On a push-rod reel, an arm holds the guide through which the rod leaves. This part joins that arm to the frame.

All positions are in the plane of the frame's side: origin on the reel's axis, x along a 19 mm frame tube, y square to it.

- Frame: two M6 bolts through the tube at (±28, 40). The part lies against the tube's inner side. The tube ends at x = -62 and its plug at x = -65, short of the arm's screw heads.
- Arm: flat against the part's other face, on two M5 screws at (-82, 32) and (-71, 51).
- A bearing housing, 50 across, is centred on the origin.
- From tube to turning reel there are 23 mm, for this part, the arm and its nuts.
- Load: 150 N along the guide when the rod's end is reeled hard against it. The line of force passes 206 mm from the midpoint of the M6 bolts.
- Wet, dirty, often knocked.
- Volume: 400 a year.

All four holes lie in one plane, so a flat plate does the job. It is laser-cut from 5 mm stainless 304, which needs no paint and no bend.

The load turns the plate about its frame bolts: 150 N x 0.206 m = 31 N m. Over 56 mm between the M6 bolts that is about 550 N on each, which they carry easily.

The lower edge runs at y = 29 beside the hub, 4 mm clear of the bearing housing, and leaves 7.7 mm of metal under the M6 holes. Past the housing the plate widens down to y = 3.8, which leaves at least 3.7 mm of metal beside the M5 holes. The outer corners are rounded to 4 mm, since hands and the rod pass close by.

With the arm's own thickness and its nuts inside, 5 mm of plate still leaves the reel free to turn.

CAD program (build123d, mm):

```python
"""Arm bracket."""

import math
from build123d import *

CLEAR = {1.6: 1.8, 2: 2.2, 2.5: 2.7, 3: 3.4, 4: 4.5, 5: 5.5, 6: 6.6}  # ISO 273


def segments(points, closed=True):
    """Lines and arcs (start, end, centre, turn) through points. A third value rounds a corner; a bare number between two points is an arc's radius, positive to the left."""
    knots, bulge = [], {}
    for p in points:
        if isinstance(p, tuple):
            knots.append(p)
        else:
            bulge[len(knots) - 1] = p
    ends = []
    for k, p in enumerate(knots):
        here = complex(*p[:2])
        if len(p) == 2:
            ends.append((here, here, None, 0))
            continue
        a, b = here - complex(*knots[k - 1][:2]), complex(*knots[(k + 1) % len(knots)][:2]) - here
        a, b = a / abs(a), b / abs(b)
        turn = math.atan2((b / a).imag, (b / a).real)
        side, back = math.copysign(1, turn), p[2] * math.tan(abs(turn) / 2)
        ends.append((here - a * back, here + b * back, here - a * back + a * 1j * side * p[2], side))
    out = []
    for k, end in enumerate(ends):
        if end[2] is not None:
            out.append(end)
        a, b = end[1], ends[(k + 1) % len(ends)][0]
        if abs(b - a) < 1e-6 or (k == len(ends) - 1 and not closed):
            continue
        if k in bulge:
            side, rise = math.copysign(1, bulge[k]), math.sqrt(max(bulge[k] ** 2 - abs(b - a) ** 2 / 4, 0))
            out.append((a, b, (a + b) / 2 + (b - a) / abs(b - a) * 1j * side * rise, side))
        else:
            out.append((a, b, None, 0))
    return out


def outline(points, plane=Plane.XY):
    with BuildSketch(plane) as sketch:
        with BuildLine():
            for a, b, centre, side in segments(points):
                if centre is None:
                    Line((a.real, a.imag), (b.real, b.imag))
                else:
                    mid = centre - (b - a) / abs(b - a) * 1j * side * abs(a - centre)
                    ThreePointArc((a.real, a.imag), (mid.real, mid.imag), (b.real, b.imag))
        make_face()
    return sketch.sketch


class Bore(BasePartObject):
    """A flat-bottomed hole, down from its place."""

    def __init__(self, d, depth):
        super().__init__(Solid.make_cylinder(d / 2, depth, Plane.XY.offset(-depth)), mode=Mode.SUBTRACT)


RAIL = 40
HUB_BOLT = 28
ARM_T, ARM_BOLTS = 5, [(-82, 32), (-71, 51)]
BRACKET = [(-99, 35, 4), (-46, 2, 4), (-34, 29), (44, 29, 4), (44, 63, 4), (-74, 63, 4)]
BRACKET_HOLES = [(s * HUB_BOLT, RAIL, CLEAR[6]) for s in (-1, 1)] + [(*p, CLEAR[5]) for p in ARM_BOLTS]
shape = BRACKET
thickness = ARM_T
holes = BRACKET_HOLES
windows = ()

with BuildPart() as part:
    extrude(outline(shape), amount=thickness, dir=(0, 0, 1))
    for window in windows:
        extrude(outline(window), amount=thickness, dir=(0, 0, 1), mode=Mode.SUBTRACT)
    for x, y, d in holes:
        with Locations((x, y, thickness)):
            Bore(d, thickness)

result = part.part
```
